Design the turning ring of a reducer's main bearing. Depths count from its front, angles from the filling point.

1. 38 crossed rollers, 5 × 4.8 mm, run on a 70 mm circle at depth 11.5. The surrounding ring is closed, so they enter here.
2. A plug closes the way in: 7.5 mm body; 10 × 0.8 mm head with a flat 4.2 mm from its axis; 3 × 12 mm dowel, parallel to the ring's axis at 29.2 mm radius.
3. A toothed ring bolts on in front: 54 mm spigot, 2.5 mm long, with a 1 mm O-ring cord.
4. M3 screws on a 62 mm circle: sixteen from 11.25°, four from 22.5°, four from 67.5°. Two 3 mm pins at 45° and 225° reach 6 mm deep.
5. A lip seal runs on 69 mm at depths 1.3 to 6.3.
6. A gear 51.9 mm across passes through; its flexing wall lies at depth 17.3.
7. Tilt 91 N·m, torque 127 N·m; 12,000 yearly.

Rollers and seal lip both need hard surfaces, but twenty-four threads don't. 100Cr6 is forged, turned, drilled and tapped soft, then induction hardened at raceway and seal land only.

A radial 7.5 mm hole lets the rollers in: a 5 × 4.8 mm roller measures 6.7 mm across its rounded corners. A notch in the bore gives the plug's head a flat seat at 27.1 mm from the axis, and the notch's front edge meets the plug's flat, so it can't turn. The raceway is ground with the plug pinned in, which makes the track continuous.

The bore is 52.6 mm, 0.35 mm a side over the passing gear. The ring ends 0.6 mm short of the flexing wall, and a 0.8 mm chamfer clears its bend. In front, a 54 mm recess centres the toothed ring, with a 0.8 mm step that squeezes the O-ring by 20%. The seal's lead-in is only 0.75 × 1.3 mm, because the seal's dust lip runs right behind it, from depth 1.4 mm. At 30° there is no room for more, so the seal goes on over a fitting cone of 64 to 69 mm.

The part in FreeCAD (millimetres):

```python
"""Inner ring.

Its front faces +z and lies at z = 21.5, so the brief's depths count down from there; the filling point is on +x.
The circular spline is the toothed ring in front, and the flexspline the gear that passes through.
"""

import math
import FreeCAD as App
import Part
from FreeCAD import Vector

SEAM = 21.5  # between inner ring and circular spline
LEAD = 0.3  # lead-in of pilots and bores
SINK = 0.2  # chamfer of the holes
M3 = (3, 0.5)
DRILL_POINT = 140
SEAL_D = 69
LIP_LEAD = (0.75, 1.3)  # of the shaft: 30 degrees, up to the dust lip; a fitting cone makes up the rest of DIN 3760's lead-in
RACE_PCD, RACE_Z = 70, 10
ROLLER_D = 5
RACE_HALF = ROLLER_D / math.sqrt(2)  # from the rollers' circle to the point of a V groove; graded rollers leave no play
RELIEF_W, RELIEF_DEPTH = 0.8, 0.2  # run-out for the grinding wheel, beyond that point
PLUG_D = 7.5
PLUG_SEAT = 27.1
PLUG_FLAT = 4.2
NOTCH_W, NOTCH_CORNER, FLAT_PLAY = 16, 3, 0.05  # in the ring's bore, with room for fingers beside the head
PIN_R = 29.2
PIN_SEAT_D = 3
PIN_CORE, PIN_GROUND, PIN_DRILLED = 2.7, 12.7, 13.3
INNER_REAR, INNER_BORE = 4.8, 52.6
INNER_CHAMFER = 0.8  # clears the bend of the flexspline
SPLINE_PILOT_D, SPLINE_PILOT_DEPTH = 54, 3
RECESS_D = 56.6
RECESS_DEPTH = 0.8
INNER_TAP_DEPTH = 6
SPLINE_PCD = 62
SPLINE_BOLTS, SPLINE_BOLT_ANGLE = 16, 11.25
SPARE_BOLTS, SPARE_BOLT_ANGLE = 4, 67.5
SPLINE_SCREWS, SPLINE_SCREW_ANGLE = 4, 22.5
DOWELS, DOWEL_ANGLE, DOWEL_D = 2, 45, 3
DOWEL_DRILLED = 7


def turned(*points):
    """The solid that a closed run of corners (r, z) sweeps around the z axis."""
    corners = [Vector(r, 0, z) for r, z in points]
    face = Part.Face(Part.makePolygon(corners + corners[:1]))
    return face.revolve(Vector(0, 0, 0), Vector(0, 0, 1), 360)


def hole(diameter, depth, bottom=None, sink=SINK):
    """What a chamfered hole takes away, down from z = 0; its bottom is flat, unless other corners are given for it."""
    r = diameter / 2
    return turned((0, 0), (r + sink, 0), (r, -sink), (r, -depth), *(bottom or [(0, -depth)]))


def drill_point(diameter, depth):
    return 0, -depth - diameter / 2 / math.tan(math.radians(DRILL_POINT / 2))


def core_depth(thread, depth):
    """A blind thread is drilled three pitches deeper than it is tapped."""
    return depth + 3 * thread[1]


def tapped_hole(thread, depth):
    core, drilled = thread[0] - thread[1], core_depth(thread, depth)
    return hole(thread[0], depth, [(core / 2, -depth), (core / 2, -drilled), drill_point(core, drilled)])


def vee(side):
    """The V groove, outside (1) or inside (-1) the rollers' circle, with its relief."""
    point = RACE_PCD / 2 + side * RACE_HALF
    flank = [(RACE_PCD / 2, RACE_HALF), (point - side * RELIEF_W / 2, RELIEF_W / 2), (point + side * RELIEF_DEPTH, RELIEF_W / 2)]
    return turned(*[(r, RACE_Z + z) for r, z in flank], *[(r, RACE_Z - z) for r, z in reversed(flank)])


def on_seam(tool, count, start):
    """Copies of a tool, evenly spaced on the spline's bolt circle."""
    angles = [math.radians(start + i * 360 / count) for i in range(count)]
    return [tool.translated(Vector(SPLINE_PCD / 2 * math.cos(a), SPLINE_PCD / 2 * math.sin(a), SEAM)) for a in angles]


rim, pilot, recess, bore = SEAL_D / 2, SPLINE_PILOT_D / 2, RECESS_D / 2, INNER_BORE / 2
step, floor = SEAM - RECESS_DEPTH, SEAM - SPLINE_PILOT_DEPTH
ring = turned((bore, INNER_REAR + INNER_CHAMFER), (bore + INNER_CHAMFER, INNER_REAR),
              (rim - LEAD, INNER_REAR), (rim, INNER_REAR + LEAD),
              (rim, SEAM - LIP_LEAD[1]), (rim - LIP_LEAD[0], SEAM), (recess, SEAM),
              (recess, step), (pilot + LEAD, step), (pilot, step - LEAD), (pilot, floor), (bore, floor))
ring = ring.cut(vee(-1))

holes = []
for count, angle in ((SPLINE_BOLTS, SPLINE_BOLT_ANGLE), (SPARE_BOLTS, SPARE_BOLT_ANGLE), (SPLINE_SCREWS, SPLINE_SCREW_ANGLE)):
    holes += on_seam(tapped_hole(M3, INNER_TAP_DEPTH), count, angle)
holes += on_seam(hole(DOWEL_D, DOWEL_DRILLED, [drill_point(DOWEL_D, DOWEL_DRILLED)]), DOWELS, DOWEL_ANGLE)
ring = ring.cut(holes)

notch = Part.makeBox(NOTCH_W, NOTCH_W, RACE_Z + PLUG_FLAT + FLAT_PLAY - INNER_REAR,
                     Vector(PLUG_SEAT - NOTCH_W, -NOTCH_W / 2, INNER_REAR))
notch = notch.makeFillet(NOTCH_CORNER, [e for e in notch.Edges if e.BoundBox.ZLength > 1])
ring = ring.cut(notch)

# the rollers are fed through this hole
plug_hole = hole(PLUG_D, rim - PLUG_SEAT + 1, sink=LEAD)  # runs out past the rim
plug_hole = plug_hole.rotated(Vector(0, 0, 0), Vector(0, 1, 0), -90).translated(Vector(PLUG_SEAT, 0, RACE_Z))
ring = ring.cut(plug_hole)

bottom = [(PIN_CORE / 2, -PIN_GROUND), (PIN_CORE / 2, -PIN_DRILLED), (0, -PIN_DRILLED)]
pin_hole = hole(PIN_SEAT_D, PIN_GROUND, bottom)
pin_hole = pin_hole.rotated(Vector(0, 0, 0), Vector(1, 0, 0), 180).translated(Vector(PIN_R, 0, INNER_REAR))
ring = ring.cut(pin_hole)

result = ring
Part.show(result)
```
